Each wheel of our rover has a thin plastic cover, 404 mm across and 1.5 mm thick, whose edge is tucked under rubber. Your part holds its centre to the axle, with a single screw that nothing can catch on.

Zero is the cover's inner face; minus is toward the rover. The axle ends at -7 in a 16 mm threaded stub, tapped M6, 14 mm deep. A lock nut on that stub reaches out to -28. The screw is a countersunk M6 x 20 with a 13.4 mm head. The cover has a 16.2 mm centre hole.

Packed snow may press on the middle with 200 N. The cover must stay flat however hard the screw is tightened, and come off in the field at -40 °C. Four a year.

The boss seats on the stub's end, metal to metal at -7, so tightening the screw can't dish the cover. A 16.2 mm socket, 8 mm deep, slips over the stub and centres it, and stops 13 mm short of the lock nut.

A flange of 62 x 3 mm backs the cover, which is bonded to it. The bond has 2,800 mm², so 200 N makes only 0.07 MPa. Cover and boss then come off as one piece, and only the screw is loose.

A 16 mm pilot fills the cover's hole and ends level with its outer face. The countersink is cut in this metal, not in the plastic, and the screw lies flush. The M6 thread engages over 11.5 mm.

It is turned from 6061-T6 bar in two chuckings. The 26 mm stem leaves 4.9 mm of wall round the socket.

CAD program (OpenSCAD, mm):

```openscad
// Disc boss. Its pilot centres the disc, which is bonded to its flange. It slips over the axle's stub and seats on its end.

$fn = 96;

CLEAR_6 = 6.6;
KEEL = 178;
TRACK = 538;
DISC_T = 1.5;
RIM_HALF = 76;
WHEEL_MID = TRACK / 2 - KEEL;
LEAD_IN = 0.5;
STUB_D = 16;
AXLE_TO = 160;
BOSS_D = 26;
BOSS_FLANGE_D = 62;
BOSS_FLANGE_T = 3;
BOSS_L = 15;
BOSS_PILOT = 16;
BOSS_PLAY = 0.2;
BOSS_SEAT = AXLE_TO - WHEEL_MID - RIM_HALF;
DISC_SCREW_HEAD = 13.44;

// Revolves a profile of [diameter, station] about z.
module turned(profile) {
    rotate_extrude()
        polygon([for (p = profile) [p[0] / 2, p[1]]]);
}

BOSS_BACK = [
    [BOSS_D - 2 * LEAD_IN, -BOSS_L],
    [BOSS_D, LEAD_IN - BOSS_L],
    [BOSS_D, -BOSS_FLANGE_T],
    [BOSS_FLANGE_D, -BOSS_FLANGE_T]
];
BOSS_FRONT = [
    [BOSS_FLANGE_D, 0],
    [BOSS_PILOT, 0],
    [BOSS_PILOT, DISC_T]
];
BOSS_COUNTERSINK = [
    [DISC_SCREW_HEAD, DISC_T],
    [CLEAR_6, DISC_T - (DISC_SCREW_HEAD - CLEAR_6) / 2]
];
BOSS_SOCKET = [
    [CLEAR_6, BOSS_SEAT],
    [STUB_D + BOSS_PLAY, BOSS_SEAT],
    [STUB_D + BOSS_PLAY, LEAD_IN - BOSS_L],
    [STUB_D + BOSS_PLAY + 2 * LEAD_IN, -BOSS_L]
];

turned(concat(BOSS_BACK, BOSS_FRONT, BOSS_COUNTERSINK, BOSS_SOCKET));
```
